Please design the arbor that drives a small air pump's crank and passes power on to a speed governor. Datum: the lower plate's upper face.

- Lower plate: 2 mm thick, pivot hole 1.3 mm. Upper plate: 19.6 to 21.6 mm, hole 1.7 mm.
- Drive: a wheel of 58 teeth, module 0.3, shifted by -0.4, at 0.3 to 1.1 mm, with its axis 10.2 mm away. It brings 24 N mm and must turn this arbor 5.8 times as fast.
- A brass wheel with a 2 mm bore and a hub 2.5 mm long is fast on the arbor, underside at 8.8 mm. There its bore is countersunk to 2.6 mm, at 45 degrees to the axis.
- Above that, from 11.35 to 19.45 mm, a sleeve with a 2 mm bore turns freely on the arbor, at 2.6 times its speed.
- The crank disc is 1 mm thick, underside at 24.9 mm, with a square hole of 1.19 mm. Its pin feels about 1.1 N, 5.2 mm above the upper plate.

The arbor runs at up to 232 rpm. 300 a year.

Everything except the drive sits above the pinion, so the arbor gets thinner step by step from its collar to the top and each piece slides on from there.

The pinion has 10 teeth, shifted by +0.4 to match the wheel and almost avoid undercutting. They run up to 1.8 mm and cover the wheel's full width. The torque is 24/5.8 = 4.1 N mm.

Then come 2.4 mm up to 7.8 mm, a collar of 3 mm up to a shoulder at 8.8 mm, a press seat of 2.02 mm for the brass wheel, a 1.96 mm journal for the loose sleeve, and 1.66 mm through the upper plate. On top is a 1.2 mm square that presses into the disc and can't slip.

The collar is there for the brass wheel's 2.6 mm countersink. A plain 2.4 mm shoulder would enter it, so that the wheel sinks 0.1 mm too low and the loose sleeve can land on the 2.02 mm seat and bind. At 3 mm the wheel rests on a flat ring 0.2 mm wide. The collar is only 1 mm long and starts 6 mm above the teeth, which leaves the hob room to run out.

At the upper plate the crank's pull bends the 1.66 mm journal with 5.7 N mm, only 13 MPa. Wear decides the material: O1 tool steel, turned, hobbed, milled for the square, then hardened and ground.

The part in CadQuery (millimetres):

```python
"""Crank pinion. z = 0 lies 4.4 mm below the lower plate's upper face."""

import math
import cadquery as cq


def polar(radius, angle):
    return (radius * math.cos(math.radians(angle)), radius * math.sin(math.radians(angle)))


PRESS = 0.02
END_PLAY = 0.05
SEAT = 2
FLOOR_Z = 1.6
FLOOR_T = 0.8
PLATE_T = 2
BOTTOM_Z = FLOOR_Z + FLOOR_T
DECK, TOP_Z = BOTTOM_Z + PLATE_T, 24
SECOND_MESH = (0.3, 58, 10, 0.4)
BACKLASH = 0.03
BACK_WHEEL_Z = (13.2, 16)
BACK_HUB = (3.4, 2.5)
PIVOT = 1.3
CRANK_JOURNAL = 1.7
PIVOT_PLAY = 0.04
CRANK_SQUARE = 1.2
ARBOR_END = BOTTOM_Z + 0.2
DISC_Z = 29.3
DISC_T = 1


def turned(start, rows, chamfer=0.1):
    """A turned piece from its rows (diameter, z at which it ends), chamfered at both ends."""
    points, z = [], start
    for d, end in rows:
        points += [(d / 2, z), (d / 2, end)]
        z = end
    first, last = points[0][0], points[-1][0]
    profile = [(0, start), (first - chamfer, start), (first, start + chamfer), *points[1:-1],
               (last, z - chamfer), (last - chamfer, z), (0, z)]
    return cq.Workplane("XZ").polyline(profile).close().revolve(360, (0, 0, 0), (0, 1, 0))


def gear(module, teeth, shift, z0, z1):
    """Involute teeth of 20 degrees, one of them on the x axis."""
    pressure, pitch = math.radians(20), module * teeth / 2
    base, tip, root = pitch * math.cos(pressure), pitch + module * (1 + shift), pitch - module * (1.25 - shift)

    def half(r):
        roll = math.acos(min(base / r, 1))
        return math.degrees((math.pi / 2 + 2 * shift * math.tan(pressure)) / teeth - BACKLASH / 2 / pitch + math.tan(pressure) - pressure - math.tan(roll) + roll)

    middle = (root + tip) / 2
    profile = cq.Workplane("XY", origin=(0, 0, z0)).moveTo(*polar(root, -half(root)))
    for k in range(teeth):
        at = 360 * k / teeth
        if k > 0:
            profile = profile.lineTo(*polar(root, at - half(root)))
        profile = (
            profile.threePointArc(polar(middle, at - half(middle)), polar(tip, at - half(tip)))
            .lineTo(*polar(tip, at + half(tip)))
            .threePointArc(polar(middle, at + half(middle)), polar(root, at + half(root)))
        )
    return profile.close().extrude(z1 - z0)


CRANK_PINION_Z = (DECK + END_PLAY, 6.2)
ARBOR_D = 2.4
COLLAR = (3, 1)  # diameter and length: its shoulder is wider than the brass wheel's countersink
CRANK_ROWS = [
    (PIVOT - PIVOT_PLAY, CRANK_PINION_Z[0]),
    (ARBOR_D, BACK_WHEEL_Z[0] - COLLAR[1]),
    (COLLAR[0], BACK_WHEEL_Z[0]),
    (SEAT + PRESS, BACK_WHEEL_Z[0] + BACK_HUB[1]),
    (SEAT - PIVOT_PLAY, TOP_Z - END_PLAY),
    (CRANK_JOURNAL - PIVOT_PLAY, DISC_Z + DISC_T + 0.2),
]

# What is cut from the round end to leave a square
square = (
    cq.Workplane("XY", origin=(0, 0, DISC_Z))
    .circle((CRANK_JOURNAL + 1) / 2)
    .rect(CRANK_SQUARE, CRANK_SQUARE)
    .extrude(2)
)

result = (
    turned(ARBOR_END, CRANK_ROWS)
    .union(gear(SECOND_MESH[0], *SECOND_MESH[2:], *CRANK_PINION_Z))
    .cut(square)
)
```
